Three ball bearings in a row support the tube in a hand tube cutter. Design the pin that carries them across the jaw. All distances run from the jaw's outer face on the side where the pin enters.

- The entry wall ends at about 5.5 mm. It may be bored up to 8 mm across.
- The opposite wall starts at 24.9 mm, with a blind 6 mm bore down to 29 mm.
- Bearings (6 mm bore, 5 mm wide, inner ring 8.9 mm outside) and three 1.2 mm shims make a stack of 18.6 mm. It rests against the opposite wall and needs 0.1 to 0.2 mm of end play.
- The load is 1,040 N across the pin, mostly on the middle bearing.
- A second pin lies 15.2 mm away.
- Fitters must be able to renew the bearings with a pocket tool.
- 100,000 a year.

To come out on site, the pin screws into the entry wall with M8 x 1 and has a 3 mm hexagon socket. Its 10 mm head seats on the outer face, so tightening does not load the jaw walls against each other.

The thread ends in a shoulder 6.15 mm from that face. This leaves 24.9 - 18.6 - 6.15 = 0.15 mm of end play, and the 8 mm shoulder touches only the inner ring. The shank is ground to 5.99 mm for a slip fit. Its 1 mm point lines up the stack as it enters, and the 28.3 mm length stops 0.7 mm short of the blind bore's end.

Bending over the 19.4 mm span is 1,040 x 19.4 / 4 / 21 = 240 MPa, easy for 23MnB4 bolt steel at 32 HRC. Cold heading with a rolled thread suits 100,000 a year; a 1 mm run-out lies under the head. At 7.35 mm across it would jam in the wall's thread, so the entry wall is bored to 8 mm for its first 1 mm and tapped from there on.

CAD program (FreeCAD, mm):

```python
"""Roller pin."""

from math import cos, radians, sin, tan

import FreeCAD as App
import Part
from FreeCAD import Vector

FRAME_T = 30
ROLLER = (6, 15, 5, 8.9)  # bore, outside, width, inner ring
SHIM_T = 1.2
AXLE_D, AXLE_L, AXLE_POINT, STACK_PLAY = 5.99, 28.3, 1, 0.15
AXLE_HEAD_D, AXLE_HEAD_T, AXLE_KEY, AXLE_KEY_DEEP = 10, 2, 3, 2.5  # the head seats on the outer face where the pin enters, so that the pin can't spread the walls
AXLE_THREAD, AXLE_PITCH = 8, 1  # M8 x 1
STACK_PITCH = ROLLER[2] + SHIM_T
STACK_END = STACK_PITCH + ROLLER[2] / 2
AXLE_SHOULDER = FRAME_T / 2 - STACK_END - STACK_PLAY
AXLE_BLANK = AXLE_THREAD - 0.65 * AXLE_PITCH


def slope(angle):
    return tan(radians(angle))


def roller_pin_profile(d):
    """Point, shank, the thread's blank and head as (radius, z), from the face under the head."""
    blank, head = AXLE_BLANK / 2, AXLE_HEAD_D / 2
    c = cos(radians(45))
    lower = [
        Vector(0, 0, AXLE_HEAD_T),
        Vector(0, 0, -AXLE_L),
        Vector(d / 2 - AXLE_POINT * slope(30), 0, -AXLE_L),
        Vector(d / 2, 0, AXLE_POINT - AXLE_L),
        Vector(d / 2, 0, -AXLE_SHOULDER),
        Vector(blank, 0, -AXLE_SHOULDER),
        Vector(blank, 0, -0.3),
    ]
    upper = [
        Vector(blank + 0.3, 0, 0),
        Vector(head, 0, 0),
        Vector(head, 0, AXLE_HEAD_T - 1),
    ]
    top = Vector(head - 1, 0, AXLE_HEAD_T)
    neck_mid = Vector(blank + 0.3 * (1 - c), 0, -0.3 * (1 - c))
    head_mid = Vector(head - 1 + c, 0, AXLE_HEAD_T - 1 + c)

    edges = Part.makePolygon(lower).Edges
    edges.append(Part.Arc(lower[-1], neck_mid, upper[0]).toShape())
    edges += Part.makePolygon(upper).Edges
    edges.append(Part.Arc(upper[-1], head_mid, top).toShape())
    edges.append(Part.LineSegment(top, lower[0]).toShape())
    return Part.Face(Part.Wire(edges))


pin = roller_pin_profile(AXLE_D).revolve(Vector(0, 0, 0), Vector(0, 0, 1), 360)

thread = Part.makeCylinder(
    AXLE_THREAD / 2, AXLE_SHOULDER - AXLE_PITCH, Vector(0, 0, -AXLE_SHOULDER)
)

key_r = AXLE_KEY / cos(radians(30)) / 2
corners = [
    Vector(key_r * cos(radians(a)), key_r * sin(radians(a)), AXLE_HEAD_T)
    for a in range(0, 360, 60)
]
key = Part.Face(Part.makePolygon(corners + corners[:1])).extrude(
    Vector(0, 0, -AXLE_KEY_DEEP)
)

result = pin.fuse(thread).cut(key).removeSplitter()
Part.show(result)
```
